- Keeps a large cabinet door flat, so that its foam seal stays evenly pressed. Two are used, upright, one toward each side.
- The door is a 596 × 996 mm pan of 1.5 mm steel with 16 mm rims. A 220 × 160 mm opening for a controller weakens its upper half.
- Two locks 840 mm apart hold one long edge and three hinges the other. Between them the foam, compressed by 2 mm, pushes the door outward.
- Datum: the door's middle, with its back face as zero depth. The stiffeners' centre lines are at x = ±210 mm.
- Room at each: x from 188 to 237 on the hinge side, between a bracket and an earth stud. The seal's inner edges are 471 mm above and below the middle. A cable loom crosses 25 mm behind the door.
- The air inside may reach 55 °C.
- 1,200 a year.

**Shape.** A flat sheet is weak because all its metal lies in one plane. I add a channel with its base on the door and two legs standing 14 mm into the cabinet.

**What it gains.** The channel alone has a second moment of about 1,500 mm⁴. Half the door's skin has 298 × 1.5³ / 12 = 84 mm⁴, so one channel is some 18 times as stiff as that skin. The door gains less, because its rim already helps: half the door with its 16 mm rim has about 1,800 mm⁴, and about 4,600 mm⁴ with the channel welded on. That is some 2.6 times as stiff.

**Sizes.**
- It is 30 mm wide, which fits between bracket and earth stud and leaves 24 mm of flat base for spot welds.
- It is 900 mm long, so it runs past both locks and beside all but the top 10 mm of the controller's opening, and stops 21 mm short of the seal at each end.
- The 14 mm legs leave 11 mm to the cable loom.

**Making.** It is 1.5 mm DC01, the same as the door, so the spot welds join equal sheets. The blank is laser cut and bent twice with a 1.5 mm inside radius. It is powder coated together with the door.

CAD program (FreeCAD, mm):

```python
"""Door stiffener. The origin is the middle of its own base, on the door's back face; y runs along the door's height and z into the cabinet."""

import FreeCAD as App
import Part
from FreeCAD import Vector

SHEET = 1.5  # thickness of stiffener and door; also the inside bend radius
STIFFENER_W = 30
STIFFENER_H = 14
STIFFENER_L = 900


def rounded_block(width, bottom, radius):
    """A block along the stiffener with its two long bottom edges rounded."""
    block = Part.makeBox(width, STIFFENER_L, STIFFENER_H, Vector(-width / 2, -STIFFENER_L / 2, bottom))
    edges = [
        e for e in block.Edges
        if abs(e.CenterOfMass.z - bottom) < 0.01 and abs(e.CenterOfMass.y) < 0.01
    ]
    return block.makeFillet(radius, edges)


outer = rounded_block(STIFFENER_W, 0, 2 * SHEET)
inner = rounded_block(STIFFENER_W - 2 * SHEET, SHEET, SHEET)
channel = outer.cut(inner)

result = channel
Part.show(result)
```
